First link of a wafer robot's arm; it houses the belt that turns the elbow. Datum: the shoulder axis and the reducer's output face (z = 0); x runs to the elbow at 182.9 mm.

- Output: 54 mm, standing 3 mm out of its housing; twelve M3 on 40 mm; 3 mm dowel at radius 23.5 mm, 15 degrees. The reducer's input, a hollow shaft of 24 mm, spins in its middle and ends at z = 1.
- A 90 mm column ends at z = 1.5; its bore is 84.5 mm.
- Steadying bearing, 26 by 5 mm, from z = 6.5.
- Fixed pulley, 75.5 mm across, z = 13 to 28.6.
- Elbow post: 42 mm flange seated at z = 8.5, four M4 on 32 mm from below.
- Belt idler: M4 at (97.5, -6.3), seat at z = 14.8, inside a roller of 50 mm with a 26 mm bore. An eccentric holds the roller's axis 2.5 mm off the screw, at x = 95.
- 5 mm stop pin below, at x = -35.5.
- Next link's underside: z = 37.
- A tube passes under the post.
- Bonding lead against static: M3 at (160.9, 12), tag seated at z = 11.5 on bare metal.
- Peak torque 34 N m; clean room; 200 a year.

Bearing seat, output pilot and post seat must agree with each other, so I mill the link from one billet of 6061 and anodise it, with the bonding lead's thread and seat masked. The top is open for the belt and closed by a sheet lid in a 1.5 mm recess.

The outline narrows from 93 mm at the shoulder to 67 mm at the elbow, as the pulleys do. The body is 32 mm high, which leaves 2.5 mm under the next link. Between the ends the floor is 2.5 mm and the walls 3.5 mm. Round the shoulder the wall is 8 mm, with 0.75 mm beside the pulley's flange.

Both ends keep 9 mm thick pads for seats and screws. A 60 mm boss reaches down into the column and fits over the output by 2.5 mm, so it stays 0.5 mm off the reducer's housing. The output's dowel goes into a radial slot, 3.02 mm wide and 3.62 mm long, which clocks the link and leaves the centring to the pilot. Beside the close pilot, a round 3.02 mm hole would allow an error of only 0.025 mm in the dowel's radius. A 20 mm boss carries the idler from inside its roller. An 8 mm slot leads the tube to the post's foot.

CAD program (CadQuery, mm):

```python
"""Inner link. Here z = 0 is the underside of its body, 2.5 mm above the reducer's output face."""

import math
import cadquery as cq

LINK = 182.9
GEAR_SCREWS = 12
GEAR_OUT_D = 54
GEAR_OUT_PCD = 40
GEAR_DOWEL = (23.5, 15)
GEAR_DOWEL_D = 3
STOP_PIN_D = 5
REACH_PIN_R = 35.5
INNER_H = 32
SHOULDER_R = 46.5
LINK_R = 33.5
LINK_EDGE = 0.7
HUB_BOSS = 5
HUB_BOSS_D = 60
HUB_PILOT = 2.5
LID_T, LID_RIM, LID_SCREW_IN, WALL, POCKET_R = 1.5, 1.5, 5.3, 3.5, 3.2
INNER_LID_X = (62, 140)
INNER_FLOOR = 2.5
TUBE_SLOT = 8
SHOULDER_ROOM, HUB_SCREW_SEAT = 38.5, 3.5
INNER_PAD, POST_Z, POST_FLANGE, POST_PCD = 9, 6, 42, 32
INNER_BELT_PITCH, INNER_BELT_BACK = 5, 0.89  # AT5
SHOULDER_TEETH = 46
ELBOW_TEETH = 23
INNER_BELT_TEETH = 113
ROLLER_D = 50
ROLLER_BOSS_D = 20
ROLLER_BOSS_Z = 12.3
ECCENTRIC = 2.5
INNER_IDLER_X = 95
INNER_TAG = (LINK - 22, 12)
THREAD = {2: (0.4, 1.6, 2.4, 3.8, 1.5), 2.5: (0.45, 2.05, 2.9, 4.5, 2), 3: (0.5, 2.5, 3.4, 5.5, 2.5), 4: (0.7, 3.3, 4.5, 7, 3),
          5: (0.8, 4.2, 5.5, 8.5, 4), 6: (1, 5, 6.6, 10, 5), 8: (1.25, 6.8, 9, 13, 6)}
SUNK_HEAD = 2.24  # ISO 10642, times the thread
SEAT_FIT = 0.008  # a ball bearing's tight ring: k5 on a shaft, M6 in a housing
FIT = 0.02
PIN_SLIDE = 0.6  # beside a close pilot, a pin sits in a radial slot that is so much longer than wide


def polar(r, angle):
    return r * math.cos(math.radians(angle)), r * math.sin(math.radians(angle))


def level(z):
    return cq.Workplane("XY", origin=(0, 0, z))


def drilled(body, points, z, d, depth):
    return body.copyWorkplane(level(z)).pushPoints(points).hole(d, depth)


def tapped(body, points, z, m, reach):
    """Blind threads for screws that reach so far in."""
    pitch, drill = THREAD[m][:2]
    body = drilled(body, points, z, m, reach + 2 * pitch)
    return drilled(body, points, z, drill, reach + 4 * pitch)


def pitch_r(teeth, pitch):
    return teeth * pitch / math.tau


def belt_path(wheels):
    """A belt anticlockwise round wheels (x, y, pitch radius; negative for an idler on its back): for each wheel, where the belt arrives, how far it wraps, and the run that follows."""
    runs = []
    for (x0, y0, r0), (x1, y1, r1) in zip(wheels, wheels[1:] + wheels[:1]):
        far = math.hypot(x1 - x0, y1 - y0)
        runs.append((math.atan2(y1 - y0, x1 - x0) - math.asin((r1 - r0) / far) - math.pi / 2, math.sqrt(far**2 - (r1 - r0) ** 2)))
    return [(before[0], math.copysign((math.copysign(1, w[2]) * (after[0] - before[0])) % math.tau, w[2]), after[1]) for w, before, after in zip(wheels, runs[-1:] + runs, runs)]


def tensioned(pitch, back, teeth, first, second, idler_x, idler_d):
    """A link's two pulleys, by their teeth, and the idler pushed in until it takes up the belt's slack."""
    r0, r1 = pitch_r(first, pitch), pitch_r(second, pitch)
    near, far = 0, -(r0 + r1 + idler_d) / 2
    for _ in range(30):
        wheels = [(0, 0, r0), (idler_x, (near + far) / 2, -idler_d / 2 - back), (LINK, 0, r1)]
        path = belt_path(wheels)
        too_long = abs(path[1][1]) < math.pi and sum(w[2] * wrap + run for w, (_, wrap, run) in zip(wheels, path)) > teeth * pitch
        near, far = (wheels[1][1], far) if too_long else (near, wheels[1][1])
    return wheels


INNER_WHEELS = tensioned(INNER_BELT_PITCH, INNER_BELT_BACK, INNER_BELT_TEETH, SHOULDER_TEETH, ELBOW_TEETH, INNER_IDLER_X, ROLLER_D)


def link_outline(r0, less=0, z=0):
    """Two round ends, a link's length apart, joined by their tangents."""
    lean = math.degrees(math.asin((r0 - LINK_R) / LINK))
    (x0, y0), (x1, y1) = polar(r0 - less, 90 - lean), polar(LINK_R - less, 90 - lean)
    return (
        level(z)
        .moveTo(x0, y0)
        .threePointArc((less - r0, 0), (x0, -y0))
        .lineTo(LINK + x1, -y1)
        .threePointArc((LINK + LINK_R - less, 0), (LINK + x1, y1))
        .close()
    )


def lid_screws(r0, stations):
    half = lambda x: r0 - (r0 - LINK_R) * x / LINK - LID_SCREW_IN
    return [(x, side * half(x)) for x in stations for side in (-1, 1)] + [(LID_SCREW_IN - r0, 0)]


INNER_LID_SCREWS = lid_screws(SHOULDER_R, INNER_LID_X)  # none lies under the outer link when the arm is stretched: the lid swings aside about the elbow
INNER_IDLER = (INNER_WHEELS[1][0] + ECCENTRIC, INNER_WHEELS[1][1])


def link_room(r0, screws, end_r):
    """The room for the belt, between the walls and the bosses of the lid's screws."""
    # a thick wall round the shoulder
    shoulder = (
        cq.Workplane("XY")
        .moveTo(0, end_r)
        .threePointArc((-end_r, 0), (0, -end_r))
        .lineTo(45, -end_r - 1.5)
        .lineTo(45, -r0)
        .lineTo(LINK + r0, -r0)
        .lineTo(LINK + r0, r0)
        .lineTo(45, r0)
        .lineTo(45, end_r + 1.5)
        .close()
        .extrude(INNER_H)
    )
    bosses = cq.Workplane("XY").pushPoints([p for p in screws if p[0] > 0]).circle(3).extrude(INNER_H)
    return (
        link_outline(r0, WALL)
        .extrude(INNER_H)
        .intersect(shoulder)
        .cut(bosses)
        .edges("|Z")
        .filter(lambda e: min(math.dist((e.Center().x, e.Center().y), p) for p in screws) < 3.1)
        .fillet(POCKET_R)
    )


def link_floor(room, near_r, far_r):
    """The part of the room that goes down to the floor: all but the two ends."""
    middle = (
        cq.Workplane("XY")
        .center(LINK / 2 + (near_r - far_r) / 2, 0)
        .rect(LINK - near_r - far_r, 100)
        .extrude(INNER_H)
    )
    # the corners at both ends, and the bend where the shoulder's thick wall runs out
    return (
        room.intersect(middle)
        .edges("|Z")
        .filter(lambda e: not 50 < e.Center().x < 150)
        .fillet(POCKET_R)
    )


def link_shell(r0, height, room, pad):
    return (
        link_outline(r0)
        .extrude(height)
        .faces("|Z")
        .edges()
        .chamfer(LINK_EDGE)
        .cut(link_outline(r0, LID_RIM, height).extrude(-LID_T))
        .cut(room.translate((0, 0, pad)))
    )


def tube_slot(far_r, floor):
    """The way from the floor to the foot of a hollow post."""
    return (
        level(floor)
        .center(LINK - (far_r + 6) / 2, 0)
        .slot2D(far_r + 6 + TUBE_SLOT, TUBE_SLOT)
        .extrude(INNER_H - 5)
    )


def lid_threads(body, screws, height):
    z = height - LID_T
    body = tapped(body, screws, z, 2.5, 4.5)
    return body.copyWorkplane(level(z)).pushPoints(screws).cskHole(THREAD[2.5][1], 3, 90, 4.5)


room, far_r = link_room(SHOULDER_R, INNER_LID_SCREWS, SHOULDER_ROOM), POST_FLANGE / 2 + 4
link = link_shell(SHOULDER_R, INNER_H, room, INNER_PAD)

# pilot on the reach gear
link = link.union(cq.Workplane("XY").circle(HUB_BOSS_D / 2).extrude(-HUB_BOSS))
link = link.cut(level(-HUB_BOSS).circle((GEAR_OUT_D + 0.03) / 2).extrude(HUB_PILOT))
link = link.cut(
    cq.Workplane(obj=cq.Solid.makeCone(GEAR_OUT_D / 2 + 0.4, GEAR_OUT_D / 2 - 0.1, 0.5, pnt=cq.Vector(0, 0, -HUB_BOSS)))
)

# The pin clocks the piece by the slot's flanks, and leaves the centring to the pilot.
link = link.cut(
    level(HUB_PILOT - HUB_BOSS)
    .center(*polar(*GEAR_DOWEL))
    .slot2D(PIN_SLIDE + GEAR_DOWEL_D + FIT, GEAR_DOWEL_D + FIT, GEAR_DOWEL[1])
    .extrude(5)
)

link = link.cut(link_floor(room, 30, far_r).translate((0, 0, INNER_FLOOR)))
link = link.cut(tube_slot(far_r, INNER_FLOOR))

# the idler's boss stands inside its roller
link = link.union(
    level(INNER_FLOOR).center(*INNER_IDLER).circle(ROLLER_BOSS_D / 2).extrude(ROLLER_BOSS_Z - INNER_FLOOR)
)

# bearing 6803 round the shoulder tube
link = link.copyWorkplane(level(INNER_PAD)).pushPoints([(0, 0)]).cskHole(26 - SEAT_FIT, 26.8, 90, 5)
link = drilled(link, [(0, 0)], INNER_PAD, 24.6, INNER_PAD + HUB_BOSS)

link = (
    link.copyWorkplane(level(INNER_PAD))
    .polarArray(GEAR_OUT_PCD / 2, 0, 360, GEAR_SCREWS)
    .cboreHole(THREAD[3][2], math.ceil(THREAD[3][3] * 2 + 1) / 2, INNER_PAD - HUB_SCREW_SEAT, INNER_PAD + HUB_BOSS)
)

link = drilled(link, [(LINK, 0)], INNER_PAD, POST_FLANGE + 0.03, INNER_PAD - POST_Z)
link = (
    link.copyWorkplane(cq.Workplane(cq.Plane((LINK, 0, 0), (1, 0, 0), (0, 0, -1))))
    .polarArray(POST_PCD / 2, 45, 360, 4)
    .cskHole(THREAD[4][2], SUNK_HEAD * 4, 90, POST_Z)
)

link = tapped(link, [INNER_IDLER], ROLLER_BOSS_Z, 4, 6.2)
link = drilled(link, [(-REACH_PIN_R, 0)], INNER_PAD, STOP_PIN_D - FIT, INNER_PAD)  # stop pin
link = tapped(link, [INNER_TAG], INNER_PAD, 3, 4.7)
link = lid_threads(link, INNER_LID_SCREWS, INNER_H)

result = link
```
